- Closes the outside of a washing robot's right track and supports what is mounted there.
- Datum: the glass under the deck's middle; x to the left, y aft, z up.
- Deck: underside z 103, edge x -350. Handle: M5 at x -340, y ±54, 220 N upward.
- Track: outer edge x -322; nose of radius 50 about y -284, z 50; tail alike about y 221 once the belt is taut.
- Idler axle, 15 mm: y 209.5 to 224.5, z 50, clamped here against 100 N of side thrust. Its guide: M5 at y 189 and 245.
- Brush-head lug outside: y -344 to -319, up to z 100; M6 at y -332, z 39 and 71; 10 mm pin at z 82.
- Stay: M6 at y -4, z 62.
- Rear wall, y 293: M5 at x -341, z 84; tension screw M6 at x -343, z 50.
- Clamps 12 mm high pass beneath. Wet, outdoors; 300 a year.

One laser-cut blank of 5052-H32, 2 mm thick, gets three flanges and needs no welding. The web stands at x -328 to -330, 6 mm clear of the track, and the flanges turn outward to the deck's edge, where a key can reach the screws.

The top flange lies under the deck, so the handle's screws clamp both together. The matching holes in the lower flange pass the key and drain the pan. The rear flange meets the rear wall and carries a clinch nut for its screw.

The idler's slot is 17 wide with 15 between its end centres: the 15 mm axle passes through, and a wider collar can bear on the web, which takes the 100 N.

At the front the top flange stops at y -315 to make room for the lug. The lower front corner is cut back from y -328 at z 33 to -314 lower down, behind the track's nose, so the rubber meets a step first. The lower edge is 15 above the glass.

The lower rear corner is cut back too: the lower flange ends at y 251, the web's edge slopes from there at z 20 to y 265 at z 33, and the rear flange starts at z 33. The track's tail ends at y 271, so a plate that ran on to y 293 and down to z 15 would, in reverse, strike a step 15 to 33 high before the rubber does.

CAD program (FreeCAD, mm):

```python
"""Right side plate, drawn lying: x runs aft, y is its height, and the flanges hang down; z = 0 is the web's inner face, at x -328 on the robot."""

import FreeCAD as App
import Part
from FreeCAD import Vector

SIDES = (1, -1)  # left, right
DECK = 700
DECK_Z = 105
DECK_T = 2
UNDER = DECK_Z - DECK_T
HULL_Z = 15
FRONT, REAR, END_Z = -344, 293, 33  # inner faces of the end walls, and their lower edge, which leaves the tracks free to climb
SIDE_X, SIDE_T, SIDE_Z = 330, 2, HULL_Z  # outer face of the side plate's web, and its lower edge
SIDE_NOSE = (-328, -314)  # its lower front corner is cut back behind the track's nose
SIDE_TAIL = (265, 251)  # and its lower rear corner ahead of the track's tail
SIDE_SCREW = (341, 84)  # rear flange to rear plate
HANDLE_X = 340
HANDLE_SPAN = 108
AXLE_Z = 50
T10 = 10
BELT_TEETH, PULLEY_TEETH = 125, 24
WHEELBASE = (BELT_TEETH - PULLEY_TEETH) * T10 / 2
DRIVE_Y = -284
IDLER_Y = DRIVE_Y + WHEELBASE
STAY = (-4, 62)
TAKE_UP = 15
GUIDE_SCREW = 28
GUIDE_Y = IDLER_Y - 4
TENSION_X = (229, 343)
PIVOT = (-332, 82)
PIN_HOLE = 10.1
LUG_Y = (FRONT, FRONT + 25)
LUG_SIDE_SCREWS = (39, 71)
CLEAR = {3: 3.4, 4: 4.5, 5: 5.5, 6: 6.6, 8: 9}
CLINCH = {4: (5.4, 7.9), 5: (6.4, 8.7)}  # hole, body

X = Vector(1, 0, 0)
Y = Vector(0, 1, 0)
Z = Vector(0, 0, 1)


def circles(points, d, depth, axis=Z):
    """Round cutters of one diameter, starting at the points."""
    return [Part.makeCylinder(d / 2, depth, Vector(*p), axis) for p in points]


def prism(points, height):
    """A polygon in the XY plane, extruded upwards."""
    corners = [Vector(x, y, 0) for x, y in points]
    return Part.Face(Part.makePolygon(corners + corners[:1])).extrude(Z * height)


def slot(x, y, span, width, depth):
    """A slot cutter along x; span is the distance between its end centres."""
    a, b, r = x - span / 2, x + span / 2, width / 2
    edges = [
        Part.LineSegment(Vector(a, y - r, 0), Vector(b, y - r, 0)).toShape(),
        Part.Arc(Vector(b, y - r, 0), Vector(b + r, y, 0), Vector(b, y + r, 0)).toShape(),
        Part.LineSegment(Vector(b, y + r, 0), Vector(a, y + r, 0)).toShape(),
        Part.Arc(Vector(a, y + r, 0), Vector(a - r, y, 0), Vector(a, y - r, 0)).toShape(),
    ]
    return Part.Face(Part.Wire(edges)).extrude(Z * depth)


def folded(corners, t, r):
    """The section of a sheet with square bends whose outer face follows the corners; r is the inside radius."""
    points = [Vector(*p) for p in corners]
    runs = [(b - a).normalize() for a, b in zip(points, points[1:])]
    outer, inner = points[0], points[0] + runs[1] * t
    lines = [Part.LineSegment(inner, outer)]
    for p, m, n in zip(points[1:], runs, runs[1:]):
        centre = p + (n - m) * (r + t)
        middle = (m - n).normalize()
        ends = []
        for start, radius in ((outer, r + t), (inner, r)):
            first, last = centre - n * radius, centre + m * radius
            lines += [Part.LineSegment(start, first), Part.Arc(first, centre + middle * radius, last)]
            ends.append(last)
        outer, inner = ends
    face, back = points[-1], points[-1] - runs[-2] * t
    lines += [Part.LineSegment(outer, face), Part.LineSegment(face, back), Part.LineSegment(back, inner)]
    edges = Part.sortEdges([line.toShape() for line in lines])[0]
    return Part.Face(Part.Wire(edges))


GUIDE_SCREWS = [(GUIDE_Y + s * GUIDE_SCREW, AXLE_Z) for s in SIDES]


def make_left_side_plate():
    """Drawn lying: x runs aft, y is its height, and the flanges stand up."""
    t, high, bend = SIDE_T, DECK / 2 - SIDE_X + SIDE_T, 2 * SIDE_T
    front, rear = FRONT + 0.5, REAR - bend
    channel = folded([(front, SIDE_Z, high), (front, SIDE_Z, 0), (front, UNDER, 0), (front, UNDER, high)], t, t)
    plate = channel.extrude(X * (rear - front))
    plate = plate.cut([
        Part.makeBox(LUG_Y[1] + 4 - front, bend + 1, high, Vector(front, UNDER - bend - 1, 0)),  # room for the head lug
        prism([(front, SIDE_Z), (SIDE_NOSE[1], SIDE_Z), (SIDE_NOSE[1], SIDE_Z + bend + 1), (SIDE_NOSE[0], END_Z), (front, END_Z)], high),
        prism([(SIDE_TAIL[1], SIDE_Z), (rear, SIDE_Z), (rear, END_Z), (SIDE_TAIL[0], END_Z), (SIDE_TAIL[1], SIDE_Z + bend + 1)], high),
    ])
    flange = folded([(rear - 1, END_Z, 0), (REAR, END_Z, 0), (REAR, END_Z, high)], t, t)
    plate = plate.fuse(flange.extrude(Y * (UNDER - END_Z - bend - 1))).removeSplitter()

    holes = circles([PIVOT], PIN_HOLE + 0.2, t)  # the pin's sprung ball stands out behind it
    holes += circles(GUIDE_SCREWS, CLEAR[5], t)
    holes += circles([STAY] + [(PIVOT[0], z) for z in LUG_SIDE_SCREWS], CLEAR[6], t)
    holes.append(slot(GUIDE_Y, AXLE_Z, TAKE_UP, 17, t))
    web = SIDE_X - t
    feet = [(k * HANDLE_SPAN / 2, 0, HANDLE_X - web) for k in SIDES]  # in the lower flange they drain it and pass the key
    holes += circles(feet, CLEAR[5], UNDER, Y)
    holes += circles([(REAR - t, AXLE_Z, TENSION_X[1] - web)], CLEAR[6], t, X)
    holes += circles([(REAR - t, SIDE_SCREW[1], SIDE_SCREW[0] - web)], CLINCH[4][0] if False else CLINCH[5][0], t, X)
    return plate.cut(holes).removeSplitter()


result = make_left_side_plate().mirror(Vector(0, 0, 0), Z)
Part.show(result)
```
